A plastic lid closes a cast barrel with electronics inside, and the joint between them has to keep out dust and splashes to IP54.

- The barrel is 90 mm outside and cut off at 22° to its square end, so its rim is an ellipse. Its wall there is 2.3 to 3.1 mm thick, measured square to the axis.
- The lid's wall lies over it, 2 mm thick and flush outside. A bead round the lid leaves 0.1 mm beyond the barrel.
- Screwed down, lid and rim stay 1.3 mm apart.
- Three M3 screws hold the lid, so the closing force must be low.
- Mechanics lift the lid often, over their heads at times; nothing loose may fall out.
- 6,000 a year.

With three small screws on a rim 90 mm across, solid rubber would hold the lid off between them. Closed-cell foam yields easily and doesn't soak up water.

It is 2 mm thick and shuts to 1.3 mm, a squeeze of 35%, which also takes up the casting's and the moulding's unevenness.

The outline is the rim's own ellipse: 90 mm one way and 90 / cos 22° = 97.1 mm the other. The ring is 2.5 mm wide on the short axis, so it covers the lid's 2 mm wall fully.

Flat foam sheet with an adhesive back is die-cut to this shape, with no mould to pay for. The adhesive holds the ring in the lid, inside the bead, so it stays there when the lid comes off.

The part in FreeCAD (millimetres):

```python
"""Large lid gasket."""

import math
import FreeCAD as App
import Part
from FreeCAD import Vector

GASKET_THICK = 2
GASKET_WIDE = 2.5

r = 45  # barrel
slope = 22  # slope of the lid seam


def cos(angle):
    return math.cos(math.radians(angle))


def make_ellipse(radius):
    edge = Part.Ellipse(Vector(0, 0, 0), radius / cos(slope), radius).toShape()
    return Part.Face(Part.Wire([edge])).extrude(Vector(0, 0, GASKET_THICK))


def make_gasket():
    inner = r - GASKET_WIDE
    return make_ellipse(inner + GASKET_WIDE).cut(make_ellipse(inner))


result = make_gasket()
Part.show(result)
```
